Rain can enter the beam of an outdoor circuit breaker, and it must not follow the drive rod down through a 52 mm passage into the mechanism cabinet below. The flexible seal for this passage, 600 a year, is held between the beam's floor and the cabinet's roof, which are 3 mm apart inside a 74 mm hole in their gasket, and it grips a groove in the rod, 13.5 mm in diameter and 8 mm wide, between lands of 15.9 mm. Measured from the middle of the 3 mm gap, the groove's centre lies 30.3 mm below when the breaker is closed, as it mostly is, and 23.3 mm above when open, and it sways about 4 mm sideways on the way, 10,000 times.

The rod moves 53.6 mm through a hole only 52 mm wide. A seal that stretched this far would tire, so I use a thin cone that turns inside out as the rod rises. It is moulded in the closed position, where its wall spends most of its life unstrained.

EPDM stands weather and repeated flexing, and the open shape comes out of a two-part injection mould. The wall is 1.5 mm thick with rounded folds, so it rolls easily and follows the sideways sway.

The rim is 72 mm across and 3.6 mm thick. Squeezed into the 3 mm gap it gives up 17%, which seals it against both plates without glue. The hub is 8 mm high to fill the groove, with a 4 mm wall. Its 12.5 mm bore is stretched 8% in the groove, so it grips without a clip, and it needs 27% to pass over the rod's lands.

CAD program (build123d, mm):

```python
"""Drive boot. Closes the cabinet's roof round the drive rod. Its rim is squeezed between roof and beam, and it turns inside out as the breaker opens."""

import math
from build123d import *

def polar(radius, angle):
    return Vector(radius * math.cos(math.radians(angle)), radius * math.sin(math.radians(angle)))


CAB_H = 457
GASKET_T = 3
PITCH = 710
POLE_XS = (-PITCH, 0, PITCH)
BOOT_T = 1.5
BOOT_HUB_T = 4
BOOT_HUB_H = 8
BOOT_STRETCH = 1
SHAFT_Z = 535
SWING = 45  # of the pole shafts, anticlockwise to open
TIE_SET = 31
DRIVE_R, DRIVE_ANGLE, DRIVE_L = 70, -SWING / 2, 155
PASSAGE, CURB_W, DRIVE_BOOT_RIM_T = 52, 10, 3.6  # for the drive rod, through beam floor and cabinet roof
DRIVE_GROOVE = 13.5
DRIVE_GROOVE_SET = 40
SHAFTS = [Vector(x, SHAFT_Z) for x in POLE_XS]
DRIVE_PIN = SHAFTS[1] + polar(DRIVE_R, DRIVE_ANGLE)
OUTPUT_PIN = DRIVE_PIN - Vector(0, DRIVE_L)
CUT = Mode.SUBTRACT


def annulus(outside, bore):
    with BuildSketch() as sketch:
        Circle(outside / 2)
        Circle(bore / 2, mode=CUT)
    return sketch.sketch


def membrane(bend, *points):
    """The wall of a boot, along points (radius, z)."""
    with BuildSketch(Plane.XZ) as sketch:
        with BuildLine():
            FilletPolyline(*points, radius=bend)
            offset(amount=BOOT_T / 2)
        make_face()
    return sketch.sketch


r, bore, hub = PASSAGE / 2, (DRIVE_GROOVE - BOOT_STRETCH) / 2, OUTPUT_PIN.Y + TIE_SET + DRIVE_GROOVE_SET - CAB_H - GASKET_T / 2
low = hub + BOOT_HUB_H / 2
with BuildPart() as boot:
    revolve(membrane(3, (r + 2, 0), (r - 2, 0), (bore + 9, low), (bore + 2, low)), Axis.Z)
    extrude(annulus(PASSAGE + 2 * CURB_W, PASSAGE + 2), DRIVE_BOOT_RIM_T / 2, both=True)
    extrude(Plane.XY.offset(hub) * annulus(2 * (bore + BOOT_HUB_T), 2 * bore), BOOT_HUB_H)

result = boot.part
```
